Between the lower shell (z 25.5 above ground) and the top cover (z 31) of a folding drone's body sits this frame, which closes the four folds at x ±39.2, y ±49 and carries the electronics. At each fold an arm's ring of 10.15 mm bore bears upward at z 28.85 round a 4.2 mm post that ends at z 28, and a sprung nose in the arm, 3.2 mm wide with 45° flanks, presses toward the axis with 19 to 28 N between z 25.1 and 27.7; it must hold the arm open and after 115° (front) or 133° (rear), yet let go at no more than 10 N at 38.3 mm. Open, the front arms point 36° forward of straight sideways and the rear ones 36° aft; they fold toward each other. A flight board lies at z 28 with holes at x ±14.7, y ±20.5 and a 2.6 N switch at y 35.5, the leads' plugs come up from below, camera trunnions of 3 mm at y 54.2, z 18 need keeping down, and a battery with its top at z 17.3 latches at the tail. Screws of 1.7 mm come from below: four pass through the frame into the top cover at x ±12.3, y 49 and x ±10, y -47, and four tie the shoulders' roots to the lower shell at x ±26.1, y ±37.6, where its bosses end at z 23.2; 60,000 a year.

Holding four arms and a board in register calls for one stiff piece, so this is a single ABS moulding with a 1.2 mm floor and the upper halves of the shoulders.

A 9.9 mm cam hangs into each arm's ring, widening to a 10 mm journal above the nose. It has two 90° notches, one for each resting position. Each lies 0.35 mm past the arm's stop, so the nose bears on one flank and keeps the arm pressed against the stop. A 14 mm pad round the journal takes the arm's upward load, and a sunk screw runs down into the post.

Four posts carry the board, and a fifth stands under the switch so that pressing it does not bend the board. Openings of 11.3 × 14.5 mm let the plugs through and hold the leads' slack. Two fingers end 0.1 mm above the trunnions. A skirt at the tail gives the battery's latch its edge.

The model, in build123d:

```python
"""Frame."""

import functools
import math
from build123d import *

FOLD_X, FOLD_Y = 39.2, 49  # the fold axes
ARM_ANGLE = 36
REAR_FOLD = 133  # to the stop, where the rear pods lie against the body
FRONT_FOLD = 115  # to the stop, where the front pods lie against the rear ones
CORNERS = {"front left": (-1, 1), "front right": (1, 1), "rear left": (-1, -1), "rear right": (1, -1)}
WALL = 1.2
THIN = 1.0
DRAFT = 1.0
PLAY = 0.2
SMALL_SCREW = (1.4, 5)
BODY_PILOT, BODY_CLEAR, BODY_WELL, BODY_BOSS = 1.3, 1.9, 3.6, 4.0
SMALL_PILOT = 1.1
SMALL_BOSS = 3.3
SEAM_Z, DECK_Z = 25.5, 31  # lower seam, top of the shoulders
BODY_ROWS = [  # y, half width, half width of the top facet, height of the crease, height of the crown
    (65, 15.3, 14.3, 33.0, 33.6), (58, 17.5, 14.6, 34.8, 35.6), (51, 19.8, 14.8, 36.3, 37.2), (43, 21.4, 15.0, 37.6, 38.6),
    (30, 21.4, 15.1, 39.0, 40.1), (10, 21.3, 15.3, 40.1, 41.3), (-15, 21.3, 15.3, 40.2, 41.5), (-30, 21.4, 15.0, 39.8, 41.1),
    (-42, 20.9, 14.4, 39.0, 40.2), (-49.3, 19.2, 13.2, 38.1, 39.2), (-54.2, 16.6, 10.8, 37.0, 37.9), (-57.2, 10.5, 6.3, 35.2, 35.8),
    (-58.4, 3.5, 2.0, 33.0, 33.2)]
NOSE_Y, TAIL_Y, CHEEK_Y = BODY_ROWS[0][0], BODY_ROWS[-1][0], 40
FRAME_FLOOR = SEAM_Z + WALL
BUTTON_Y = 35.5
COVER_SCREWS = [(sx * x, y) for sx in (-1, 1) for x, y in ((12.3, 49), (10, -47))]
LIP_X, LIP_L, LIP_H = 19.9, 44, 1.5  # lips that locate the three shells
VISOR_W, VISOR_Z, VISOR_DEPTH, VISOR_STUD = (13, 25), (28.2, 34), 0.25, 3  # the sunk panel in the nose, at its foot and its top
WELL_X, WELL_Y = (5.2, 16.5), (30, 44.5)  # openings in the frame's floor, where the plugs come up and the leads' slack lies
ROOF_X, SPRUE_Y, SPRUE_D = 4, 26, 1.8  # ribs that roof the battery bay, and the post that takes the frame's sprue
SHOULDER_R, SHOULDER_LEAN, SHOULDER_L, SHOULDER_EDGE = 7.3, 2.7, 32, 1.5
GAP_Z1 = 29
HEEL_X, HEEL_GAP, STOP_Y = -4, 0.04, 5.4  # the open arm's heel stops on the end of the shoulder's outer wall
SHOULDER_ROOT = 21.8  # the shoulders are hollow outside this distance from the centre plane
PIVOT_D, PIVOT_SPLIT, PIVOT_SEAT = 4.2, 28, 29.3  # the post that ties the two plates together
ROOT_SCREW = (-17.3, -1.5)
ROOT_SPLIT = 23.2
JOURNAL = 10
BEARING_D, BEARING_H = 14, 0.15  # a pad on each plate leaves the arm 0.1 of end play
CAM_D, CAM_Z = 9.9, 25.1
NOTCH_X, NOTCH_LEAD, NOTCH_EDGE = 3.2, 0.35, 0.7  # apex; each notch lies a little past its stop, so the spring holds the arm against it
ARM_W = 13
CAMERA_Y, CAMERA_Z = 54.2, 18
CAMERA_H = 12
CAMERA_BACK = 1.6
TRUNNION_D = 3
CHEEK_X = 7.6
CHEEK_T = 1.3
PACK_W = 33
PACK_Y1 = 16
PACK_Z1 = 17.3
BAY_X, BAY_TOP = PACK_W / 2 + 0.3, PACK_Z1 + PLAY
POWER_L = 5
POWER_EAR = 12
BOARD_T = 1.0
BOARD_Z = 28
BOARD_TOP = BOARD_Z + BOARD_T
BOARD_PILOT_Z = BOARD_TOP - SMALL_SCREW[1] - 0.8
BOARD_HOLES = [(sx * 14.7, sy * 20.5) for sx, sy in CORNERS.values()]
LOW = (Align.CENTER, Align.CENTER, Align.MIN)
CUT = Mode.SUBTRACT


def rise(length, angle=DRAFT):
    return abs(length) * math.tan(math.radians(angle))


def polar(radius, angle):
    return radius * math.cos(math.radians(angle)), radius * math.sin(math.radians(angle))


def rounds(points, z0, z1, d0, d1=None, mode=Mode.ADD):
    """Bosses or holes along z at the points: d0 across at z0, d1 at z1."""
    d1 = d1 or d0
    if z1 < z0:
        z0, z1, d0, d1 = z1, z0, d1, d0
    with Locations(*[(x, y, z0) for x, y in points]):
        if d0 == d1:
            Cylinder(d0 / 2, z1 - z0, align=LOW, mode=mode)
        else:
            Cone(d0 / 2, d1 / 2, z1 - z0, align=LOW, mode=mode)


def bosses(points, root, tip, d):
    """Drafted bosses that grow from z = root to z = tip, where they are d across."""
    rounds(points, root, tip, d + 2 * rise(tip - root, 0.7), d)


def pilots(points, mouth, floor, d):
    """Cored holes for thread-forming screws, d across half-way down."""
    taper = rise(floor - mouth, 0.65)
    rounds(points, mouth, floor, d + taper, d - taper, mode=CUT)


def wedge(x0, x1, y0, y1, root, tip, draft=0.7):
    """A block that is x0..x1 by y0..y1 at z = tip and widens by its draft toward z = root."""
    grow = rise(tip - root, draft)
    ends = [Wire.make_polygon([(x0 - g, y0 - g, z), (x1 + g, y0 - g, z), (x1 + g, y1 + g, z), (x0 - g, y1 + g, z)]) for z, g in ((root, grow), (tip, 0))]
    return Solid.make_loft(ends, ruled=True) if draft else Solid.make_box(x1 - x0, y1 - y0, abs(tip - root), Plane((x0, y0, min(root, tip))))


def rib(x0, x1, y0, y1, root, tip, draft=0.7, mode=Mode.ADD):
    add(wedge(*sorted((x0, x1)), *sorted((y0, y1)), root, tip, draft), mode=mode)


def block(x0, x1, y0, y1, z0, z1, mode=Mode.ADD):
    rib(x0, x1, y0, y1, z0, z1, 0, mode)


def even(rows, count):
    """Rows at even steps along their first two columns, on curves that never overshoot the given rows."""
    steps = [math.hypot(b[0] - a[0], b[1] - a[1]) for a, b in zip(rows, rows[1:])]
    rates = [[(v - u) / h for u, v in zip(a, b)] for a, b, h in zip(rows, rows[1:], steps)]
    slopes = [rates[0], *([2 * p * q / (p + q) if p * q > 0 else 0 for p, q in zip(a, b)] for a, b in zip(rates, rates[1:])), rates[-1]]
    out = []
    for i in range(count):
        s, k = i * sum(steps) / (count - 1), 0
        while k < len(steps) - 1 and s > steps[k]:
            s, k = s - steps[k], k + 1
        t, h = s / steps[k], steps[k]
        out.append([(1 + 2 * t) * (1 - t) ** 2 * a + t * (1 - t) ** 2 * h * p + t * t * (3 - 2 * t) * b + t * t * (t - 1) * h * q
                    for a, b, p, q in zip(rows[k], rows[k + 1], slopes[k], slopes[k + 1])])
    return out


def body_rows(inset):
    """The body's rows with the plan drawn in by inset all round."""
    rows, out = even(BODY_ROWS, 30), []
    for k, (y, half, *rest) in enumerate(rows):
        before, after = rows[max(k - 1, 0)], rows[min(k + 1, len(rows) - 1)]
        along = Vector(after[1] - before[1], after[0] - before[0]).normalized()
        if y > 0:
            out.append((y * (1 - inset / NOSE_Y), half + inset / along.Y, *rest))
        else:
            out.append((y - inset * along.X, half + inset * along.Y, *rest))
    return out


def plan(z, inset, nose=NOSE_Y):
    """The body's outline at height z, drawn in by inset, with its nose pulled back to y = nose."""
    pull = (nose - CHEEK_Y) / (NOSE_Y - CHEEK_Y)
    side = [Vector(half, min(y, CHEEK_Y + (y - CHEEK_Y) * pull), z) for y, half, *_ in body_rows(inset)]
    points = side + [Vector(-p.X, p.Y, z) for p in reversed(side)]
    return Wire([Edge.make_spline(points, parameters=list(range(len(points)))), Edge.make_line(points[-1], points[0])])


def hull(*rows):
    """A solid through plans, each given as (z, inset) or (z, inset, nose)."""
    return Solid.make_loft([plan(*row) for row in rows], ruled=True)


def on_shoulders(front, rear=None):
    """Four copies of a shape that is drawn in the coordinates of a fold; the rear pair may have its own."""
    place = Pos(FOLD_X, FOLD_Y) * Rot(0, 0, ARM_ANGLE)
    right = front.moved(place), (rear or front).moved(place).mirror(Plane.XZ)
    return [copy for side in right for copy in (side, side.mirror(Plane.YZ))]


def at_folds(x=0, y=0):
    """The four places of a point that is given in the coordinates of a fold."""
    p = Vector(x, y).rotate(Axis.Z, ARM_ANGLE) + Vector(FOLD_X, FOLD_Y)
    return [(sx * p.X, sy * p.Y) for sx, sy in CORNERS.values()]


def visor():
    """The sunk panel in the nose. It widens upward, and its stud runs down to the panel's foot, so both leave the mould."""
    (foot, top), (z0, z1) = VISOR_W, VISOR_Z
    with BuildPart() as panel:
        with BuildSketch(Plane.XZ.offset(VISOR_DEPTH - NOSE_Y)):
            Polygon((-foot / 2, z0), (foot / 2, z0), (top / 2, z1), (-top / 2, z1), align=None)
            with Locations((0, DECK_Z + 0.3)):
                Circle(VISOR_STUD / 2, mode=CUT)
                Rectangle(VISOR_STUD, DECK_Z, align=(Align.CENTER, Align.MAX), mode=CUT)
        extrude(amount=-1)
    return panel.part


def shoulder(z_face, edge_r):
    """Half of a shoulder, from the seam to its flat face."""
    with BuildPart() as half:
        for z in (SEAM_Z, z_face):
            inset = rise(z - SEAM_Z)
            with BuildSketch(Plane.XY.offset(z)):
                with BuildLine():
                    x, y = polar(SHOULDER_R - inset, 90 - SHOULDER_LEAN)
                    root = y + rise(SHOULDER_L + x, SHOULDER_LEAN)
                    ThreePointArc((x, -y), (SHOULDER_R - inset, 0), (x, y))
                    Polyline((x, y), (-SHOULDER_L, root), (-SHOULDER_L, -root), (x, -y))
                make_face()
        loft(ruled=True)
        face = half.faces().sort_by(Axis.Z)[-1 if z_face > SEAM_Z else 0]
        fillet(face.edges().sort_by(Axis.X)[1:], edge_r)
    return half.part


def swing_room(z_plate, fold):
    """The room in a shoulder for the arm and its leads, from the seam to a plate. Its ends are the fold's two stops."""
    inner = lambda x: SHOULDER_R - WALL + rise(x, SHOULDER_LEAN)
    side, along = Vector(polar(ARM_W / 2, -fold - 90)), Vector(polar(1, -fold))
    stop = lambda y: tuple(side + along * ((y - side.Y) / along.Y))[:2]
    heel = HEEL_X - HEEL_GAP
    corners = [(-SHOULDER_L - 4, inner(-SHOULDER_L - 4)), (heel - 4, inner(heel - 4)), (heel - 2, STOP_Y), (heel, STOP_Y), (heel, 10), (10, 10), (10, -12),
               stop(-12), stop(-inner(-12)), (-SHOULDER_L - 4, -inner(-SHOULDER_L - 4))]
    points, ends = [Vector(c) for c in corners], []
    for z in (SEAM_Z, z_plate):
        inward = [(b - a).normalized().rotate(Axis.Z, -90) for a, b in zip(points, points[1:] + points[:1])]
        mitres = [(m + n) / (1 + m.dot(n)) for m, n in zip(inward[-1:] + inward, inward)]
        ends.append(Wire.make_polygon([p + m * rise(z - SEAM_Z, 0.6) + Vector(0, 0, z) for p, m in zip(points, mitres)]))
    return Solid.make_loft(ends, ruled=True)


@functools.cache
def shoulder_gaps(z_plate):
    """The four swing rooms, as far as they lie outside the body's wall."""
    way = math.copysign(1, z_plate - SEAM_Z)
    body = wedge(-SHOULDER_ROOT, SHOULDER_ROOT, -80, 80, SEAM_Z + 20 * way, SEAM_Z - way)
    return [room - body for room in on_shoulders(swing_room(z_plate, FRONT_FOLD), swing_room(z_plate, REAR_FOLD))]


@functools.cache
def frame_room():
    return hull((FRAME_FLOOR, WALL + 0.1), (DECK_Z + 1, WALL))


def cam(fold):
    """It hangs from the upper plate into the arm's ring, with a notch for the open and one for the folded arm."""
    with BuildPart() as boss:
        with BuildSketch(Plane.XY.offset(CAM_Z)) as outline:
            Circle(CAM_D / 2)
            for turn, lead in ((0, NOTCH_LEAD), (-fold, -NOTCH_LEAD)):
                with Locations(Rot(0, 0, turn) * Pos(NOTCH_X, lead)):
                    Polygon((0, 0), (3, -3), (3, 3), align=None, mode=CUT)
            corners = outline.vertices().sort_by_distance((0, 0, 0))
            fillet(corners[:2], NOTCH_EDGE / 2)
            fillet([v for v in corners[2:] if v.X > -CAM_D / 2 + PLAY], NOTCH_EDGE)
        extrude(amount=PIVOT_SPLIT - CAM_Z)
        chamfer(boss.edges().group_by(Axis.Z)[0], 0.3)
        rounds([(0, 0)], PIVOT_SPLIT, GAP_Z1, JOURNAL)
        rounds([(0, 0)], GAP_Z1 - BEARING_H, GAP_Z1, BEARING_D)
        rounds([(0, 0)], CAM_Z, PIVOT_SPLIT, PIVOT_D + 0.3, PIVOT_D + 0.1, mode=CUT)
    return boss.part


with BuildPart() as frame:
    add(hull((SEAM_Z, -0.15), (DECK_Z, 0)))
    add(visor(), mode=CUT)
    add(on_shoulders(shoulder(DECK_Z, SHOULDER_EDGE)))
    add(frame_room(), mode=CUT)
    rib(-VISOR_W[1] / 2, VISOR_W[1] / 2, NOSE_Y - WALL - VISOR_DEPTH, NOSE_Y - THIN, FRAME_FLOOR, DECK_Z)  # backs the sunk panel
    add(shoulder_gaps(GAP_Z1), mode=CUT)
    # Folds: the cam, its sunk screw, and the boss of the root screw
    add(on_shoulders(cam(FRONT_FOLD), cam(REAR_FOLD)))
    rounds(at_folds(), PIVOT_SEAT, DECK_Z, BODY_WELL, mode=CUT)
    rounds(at_folds(), PIVOT_SPLIT, PIVOT_SEAT, BODY_CLEAR, mode=CUT)
    bosses(at_folds(*ROOT_SCREW), GAP_Z1, ROOT_SPLIT, BODY_BOSS)
    pilots(at_folds(*ROOT_SCREW), ROOT_SPLIT, GAP_Z1, BODY_PILOT)
    # The skirt closes the tail above the battery, and its latch catches behind it
    with BuildPart(mode=Mode.PRIVATE) as skirt:
        add(hull((BAY_TOP, 0.3), (SEAM_Z, -0.05)))
        add(hull((BAY_TOP - 1, 1.33), (SEAM_Z + 1, 1.5)), mode=CUT)
        rib(-BAY_X + 0.3, BAY_X - 0.3, TAIL_Y - 2, -45, SEAM_Z, BAY_TOP, mode=Mode.INTERSECT)
    add(skirt.part)
    for s in (-1, 1):
        rib(s * (ROOF_X - 0.5), s * (ROOF_X + 0.5), TAIL_Y + 1, PACK_Y1 - 6, SEAM_Z, BAY_TOP, 0.6)  # roof of the battery bay, unbroken from its mouth
        block(s * (LIP_X - THIN), s * LIP_X, -LIP_L / 2, LIP_L / 2, SEAM_Z - LIP_H, SEAM_Z)
        for y in (-LIP_L / 2, LIP_L / 2):
            rib(s * 17.9, s * 19.4, y - 0.65, y + 0.65, FRAME_FLOOR, DECK_Z + 1)  # guides of the top cover
            block(s * 19, s * 20.6, y - 0.5, y + 0.5, FRAME_FLOOR, DECK_Z - 1.4)
        rib(s * (CHEEK_X + 0.1), s * (CHEEK_X + CHEEK_T), CAMERA_Y - 1.4, CAMERA_Y + 1.4, SEAM_Z, CAMERA_Z + TRUNNION_D / 2 + 0.1)  # keeps a trunnion down
    block(-4, 4, NOSE_Y - 3, NOSE_Y - 1.8, CAMERA_Z + CAMERA_H / 2 - rise(NOSE_Y - 3 - CAMERA_Y - CAMERA_BACK), SEAM_Z)  # stop of the level camera
    bosses([(0, SPRUE_Y)], SEAM_Z, BAY_TOP, SPRUE_D)
    # Posts of the flight board, one of them under its switch; the wells, a window for the bay connector, and two for air
    rounds([(0, BUTTON_Y)], FRAME_FLOOR, BOARD_Z, 2.5)
    rounds(BOARD_HOLES, FRAME_FLOOR, BOARD_Z, SMALL_BOSS + 0.3)
    bosses(BOARD_HOLES, SEAM_Z, BOARD_PILOT_Z - THIN, SMALL_BOSS)
    pilots(BOARD_HOLES, BOARD_Z, BOARD_PILOT_Z, SMALL_PILOT)
    rounds(COVER_SCREWS, SEAM_Z, FRAME_FLOOR, BODY_CLEAR, mode=CUT)
    with BuildSketch(Plane.XY.offset(SEAM_Z)):
        with GridLocations(sum(WELL_X), sum(WELL_Y), 2, 2):
            RectangleRounded(WELL_X[1] - WELL_X[0], WELL_Y[1] - WELL_Y[0], 1.5)
        with Locations((0, PACK_Y1 + 0.5)):
            RectangleRounded(POWER_EAR + 2, 2 * POWER_L + 1, 1)
        with Locations((0, -6)):
            with GridLocations(sum(WELL_X), 0, 2, 1):
                RectangleRounded(WELL_X[1] - WELL_X[0] - 2, 16, 3)
    extrude(amount=WALL, mode=CUT)

result = frame.part
```
